A thumb moves a small steel lever on top of a printer's extruder, and needs something comfortable and easy to see to push against.

- The lever ends in a flat tang, 4.4 mm wide and 1.5 mm thick, with a round end. The grip's base is the datum; the tang reaches 15.6 mm beyond it
- Barbs on both edges of the tang, 0.2 mm high, 3.4 and 8.4 mm from the base
- Thumb: up to 50 N sideways, either way
- The filament inlet passes 4.3 mm from the tang's mid-plane
- Total length: 20 mm at most, for the printer's lid
- Chamber at 50 °C; 500 a year; fitted last, without loose fasteners

At 500 a year a mould for such a small piece doesn't pay, so the grip is sintered in PA12 and dyed red to stand out.

It pushes straight onto the tang. The slot is 4.35 x 1.45 mm, 0.05 mm under the tang both ways, and the barbs bite into its side walls, so no screw or glue is needed. The slot's closed end leaves 2.1 mm of nylon at the tip.

The body is 4.8 mm thick, which gives about 1.7 mm of wall on each face of the tang and stays clear of the inlet. It is 12.2 mm wide at the base, 11 mm at the rounded tip and 17.7 mm long, enough for a thumb's end. The 50 N bears on the tang's long edge and not on the barbs. Ten shallow flutes in each edge stop the thumb slipping, and 0.9 mm bevels take off the sharp rims.

CAD program (FreeCAD, mm):

```python
"""Lever grip. It lies along x, with its base at the origin."""

import FreeCAD as App
import Part
from FreeCAD import Vector

PLASTIC_PRESS = 0.05
PLATE_T = 1.5
ARM_W = 4.4
TANG_R = 39
GRIP_R, GRIP_L, GRIP_BASE_W, GRIP_TIP_D, GRIP_T, GRIP_BEVEL = 25.6, 17.7, 12.2, 11, 4.8, 0.9
GRIP_RIBS, GRIP_RIB_STEP, GRIP_RIB_D = 10, 1.1, 0.7


def link(a, b, width):
    """A bar with round ends about a and b."""
    along = (b - a).normalize() * (width / 2)
    side = Vector(-along.y, along.x, 0)
    return Part.Face(Part.Wire([
        Part.LineSegment(a - side, b - side).toShape(),
        Part.Arc(b - side, b + along, b + side).toShape(),
        Part.LineSegment(b + side, a + side).toShape(),
        Part.Arc(a + side, a - along, a - side).toShape(),
    ]))


def grip_slot():
    """The tang's room, a little smaller than the tang."""
    thickness = PLATE_T - PLASTIC_PRESS
    shape = link(Vector(-ARM_W, 0, 0), Vector(TANG_R - GRIP_R, 0, 0), ARM_W - PLASTIC_PRESS)
    return shape.translated(Vector(0, 0, -thickness / 2)).extrude(Vector(0, 0, thickness))


tip_x = GRIP_L - GRIP_TIP_D / 2
z = -GRIP_T / 2
points = [
    Vector(tip_x, GRIP_TIP_D / 2, z),
    Vector(0, GRIP_BASE_W / 2, z),
    Vector(0, -GRIP_BASE_W / 2, z),
    Vector(tip_x, -GRIP_TIP_D / 2, z),
]
outline = [Part.LineSegment(p, q).toShape() for p, q in zip(points, points[1:])]
outline.append(Part.Arc(points[-1], Vector(GRIP_L, 0, z), points[0]).toShape())
grip = Part.Face(Part.Wire(outline)).extrude(Vector(0, 0, GRIP_T))
rims = [e for e in grip.Edges if abs(abs(e.CenterOfMass.z) - GRIP_T / 2) < 1e-4]
grip = grip.makeChamfer(GRIP_BEVEL, [e for e in rims if e.CenterOfMass.x > 1])

# Flutes for the fingers in both edges
flutes = []
for k in range(GRIP_RIBS):
    x = (k + 1) * GRIP_RIB_STEP
    edge_y = (GRIP_BASE_W + (GRIP_TIP_D - GRIP_BASE_W) * x / tip_x) / 2
    for y in (edge_y + 0.15, -edge_y - 0.15):
        flutes.append(Part.makeCylinder(GRIP_RIB_D / 2, GRIP_T, Vector(x, y, -GRIP_T / 2)))
grip = grip.cut(flutes)
grip = grip.cut(grip_slot())

result = grip
Part.show(result)
```
